This pin joins a hydraulic cylinder to the hub of a grab, and the cylinder swings on it through 69 degrees. Distances are from the middle of the joint.
- Cylinder: two greased bronze bushes of 30 mm bore, each from 2 to 25 mm out.
- Hub: a steel boss on each side, bored 30 mm from 26 to 65 mm, and carried by a plate from 42 to 50 mm.
- Each boss has a slot in its outer face, 6.4 mm wide, 9 mm deep and out to a radius of 27.5 mm, to keep the pin from turning in the hub.
- Load: 47.5 kN, reversing to 33.4 kN at each cycle.
- The pin must come out for service, and whatever retains it must not squeeze the bosses together.
- Mud and rain; 500 a year.

Bending decides the steel. Half the load, 23.75 kN, acts at the middle of a bush, 32.5 mm inside the hub's plate. On a 29.92 mm pin that is about 290 MPa, and it reverses. I choose 42CrMo4, tempered to 750 MPa yield. The pin is turned from bar already tempered, then phosphated.

The diameter leaves 0.08 mm of play. The body is 131 mm long, so its shoulders stand 0.5 mm beyond each boss. Washers seat on these shoulders, and the nuts can be pulled tight without pinching the joint. An M16 x 1.5 stud, 26 mm long, at each end takes the nut, with a relief groove at its root.

A blind 6 mm hole, 10 mm deep and 60 mm from the middle, takes a spring pin that engages the boss's slot. The bending has almost died out there. Grease comes from the cylinder's side, so the pin needs no drilling for it.

CAD program (build123d, mm):

```python
"""Base pin."""

from collections import namedtuple
from math import cos, radians, sin, tan
from build123d import *

BASE_PIN = Vector(58, 125)
LEAD_IN = 1
TINE_W = 120
SIDE_T = 5
DOUBLER_T = 5
CHEEK_OUT = 50
PIN_PLAY = 0.08
PIN_FLOAT = 0.5
KEY_D = 6
KEY_SINK = 5
KEY_DEPTH = 10
EYE_W = 50
EYE_FLOAT = 1
Stud = namedtuple("Stud", "d pitch length relief")
PIN_STUD, RELIEF_L = Stud(16, 1.5, 26, 13.6), 3
Pivot = namedtuple("Pivot", "at d face flange spigot")
HINGE = Pivot(Vector(0, 0), 35, TINE_W / 2 + DOUBLER_T, 10, (48, SIDE_T + DOUBLER_T))
BASE = Pivot(BASE_PIN, 30, CHEEK_OUT, HINGE.face - CHEEK_OUT, (44, CHEEK_OUT - EYE_W / 2 - EYE_FLOAT))


def polar(radius, angle):
    return Vector(radius * cos(radians(angle)), radius * sin(radians(angle)))


def rims(part, diameter, *heights):
    """The circular edges of one diameter at these heights."""
    return [e for e in part.edges().filter_by(GeomType.CIRCLE)
            if abs(2 * e.radius - diameter) < 1e-3 and any(abs(e.arc_center.Z - z) < 1e-3 for z in heights)]


def radial(angle, radius, z):
    """A plane on the side of an upright round, facing outward."""
    return Plane(polar(radius, angle) + Vector(0, 0, z), x_dir=(0, 0, 1), z_dir=polar(1, angle))


def drilling(d, depth):
    """What a 118 degree drill takes out below z = 0."""
    with BuildPart() as part:
        with BuildSketch(Plane.XZ):
            Polygon((0, 0), (0, -depth - d / 2 / tan(radians(59))), (d / 2, -depth), (d / 2, 0), align=None)
        revolve(axis=Axis.Z)
    return part.part


def pin_shoulder(pivot):
    return pivot.face + pivot.flange + PIN_FLOAT


pivot = BASE

half = pin_shoulder(pivot)
with BuildPart() as part:
    Cylinder((pivot.d - PIN_PLAY) / 2, 2 * half)
    Cylinder(PIN_STUD.d / 2, 2 * (half + PIN_STUD.length))
    chamfer(rims(part, pivot.d - PIN_PLAY, half, -half), LEAD_IN)
    chamfer(rims(part, PIN_STUD.d, half + PIN_STUD.length, -half - PIN_STUD.length), LEAD_IN)
    with BuildSketch(Plane.XZ):
        with Locations([(PIN_STUD.relief / 2 + RELIEF_L, end * (half + RELIEF_L / 2)) for end in (1, -1)]):
            SlotOverall(2 * RELIEF_L, RELIEF_L)
    revolve(axis=Axis.Z, mode=Mode.SUBTRACT)
    with Locations(radial(90, pivot.d / 2, pivot.face + pivot.flange - KEY_SINK)):
        add(drilling(KEY_D, KEY_DEPTH), mode=Mode.SUBTRACT)

result = part.part
```
